A weight bench stands on two cross tubes, and each tube end needs a foot that grips the floor and covers the cut edge.

- Tube: 70 wide and 50 high outside, corner radius 3, lying level with its axis 35 mm above the floor.
- The cap may cover up to 60 mm of the tube and reach up to 75 mm beyond its end.
- Load: up to 1,200 N straight down on one cap.
- It must stay on when the bench is dragged or lifted, without tools or fasteners.
- Floors are tile, wood or concrete, sometimes damp, and must not be marked or scratched.
- Toes and shins will knock against it.
- 12,000 a year, all alike.

Grip on the floor and hold on the tube both call for rubber. The pocket is 69.2 x 49.2, so the cap is stretched 0.4 mm a side as it is pushed on, 42 mm deep.

The tube's underside is 10 mm above the floor. Solid rubber there would be a thick lump that cures slowly, so the sole is hollow and eight 3 mm ribs carry the tube. Over 42 mm of length, 1,200 N presses them with about 1.2 MPa. Each rib stands on a land between the nine V-grooves of the tread.

The sole is 84 mm wide and 82 mm long, broader than the 78 mm upper part. Above the sole, the outer end slopes back and its edges are rounded by 2 mm, for the sake of toes. The sole itself reaches 7 mm further out, just where a bare toe strikes, and square corners and a sharp top edge would hurt there. So its two outer corners are rounded by 5 mm, which leaves about 2.5 mm of rubber round the hollow, and its top edge by 2 mm.

At 12,000 a year a mould pays. It parts 2 mm below the top of the sole, at the foot of the rounding, which is the widest line, and both halves draft away from there; a side core forms the pocket.

The part in CadQuery (millimetres):

```python
"""Foot cap."""

import math

import cadquery as cq

BEAM = (70, 50, 2)
FOOT_TUBE = (70, 50, 1.5)
CORNER = 3  # outside radius of box tube with walls up to 2
TOP = BEAM[1] / 2
GRIP = 0.4
FOOT_Z = 35
CAP_BASE, CAP_W, CAP_H, CAP_TOP, CAP_TOE = (82, 84, 11), 78, 63.5, 44, 75
CAP_DEEP, CAP_WALL, CAP_RIB, TREAD, GROOVES = 42, 3, 3, 6.5, 9

(length, width, base), low = CAP_BASE, FOOT_Z - TOP
toe = cq.Plane(origin=(CAP_TOE, 0, base), xDir=(0, 1, 0), normal=(CAP_H - base, 0, CAP_TOE - CAP_TOP))
beyond_toe = cq.Workplane(toe).rect(4 * width, 4 * width).extrude(length)

floor = CAP_WALL + 1.5
hollow_h = CAP_H - 2 * CAP_WALL - 3
rim_h = base - CAP_WALL - 3.5
pocket = (
    cq.Workplane("YZ", origin=(0, 0, floor + hollow_h / 2))
    .placeSketch(cq.Sketch().rect(FOOT_TUBE[0] - 2, hollow_h).vertices().fillet(2))
    .extrude(CAP_TOE, taper=0.5)
    .cut(beyond_toe.translate(toe.zDir * -CAP_WALL))
)
# hollows the rim of the sole
rim = (
    cq.Workplane("YZ", origin=(0, 0, floor + rim_h / 2))
    .rect(width - 2 * CAP_WALL, rim_h)
    .extrude(length - CAP_WALL, taper=0.5)
)
# ribs under the tube, each on a land of the tread, thickening towards the toe
draft = length * math.tan(math.radians(0.5))
ribs = (
    cq.Workplane("YZ", origin=(length, 0, (low + 1) / 2))
    .rarray(TREAD, 1, GROOVES - 1, 1)
    .rect(CAP_RIB + 2 * draft, low + 1 + 2 * draft)
    .extrude(-length, taper=0.5)
)
tube = (
    cq.Workplane("YZ", origin=(0, 0, FOOT_Z))
    .rect(FOOT_TUBE[0] - 2 * GRIP, FOOT_TUBE[1] - 2 * GRIP)
    .extrude(CAP_DEEP)
    .edges("|X")
    .fillet(CORNER - GRIP)
)
pocket = pocket.union(rim).cut(ribs).union(tube)

cap = (
    cq.Workplane("XY", origin=(0, 0, base))
    .rect(2 * length, CAP_W)
    .extrude(CAP_H - base, taper=0.6)
    .cut(beyond_toe)
    .edges()
    .filter(lambda e: e.Center().z > base + 1 and e.Center().x > -length / 2)
    .fillet(2)
)
# the sole reaches furthest out: its outer corners, then its top edge, are rounded for toes
sole = (
    cq.Workplane("XY", origin=(0, 0, base))
    .rect(2 * length, width)
    .extrude(-base, taper=1)
    .edges()
    .filter(lambda e: e.Center().x > length / 2 and abs(e.Center().y) > 1)
    .fillet(5)
    .edges()
    .filter(lambda e: e.Center().z > base - 1 and e.Center().x > -length / 2)
    .fillet(2)
)
behind = cq.Workplane("YZ").rect(2 * width, 4 * CAP_H).extrude(-2 * length)
tread = cq.Workplane("YZ").rarray(TREAD, 1, GROOVES, 1).polygon(4, 4).extrude(length)
cap = cap.union(sole).cut(behind).cut(tread).cut(pocket)

result = cap
```
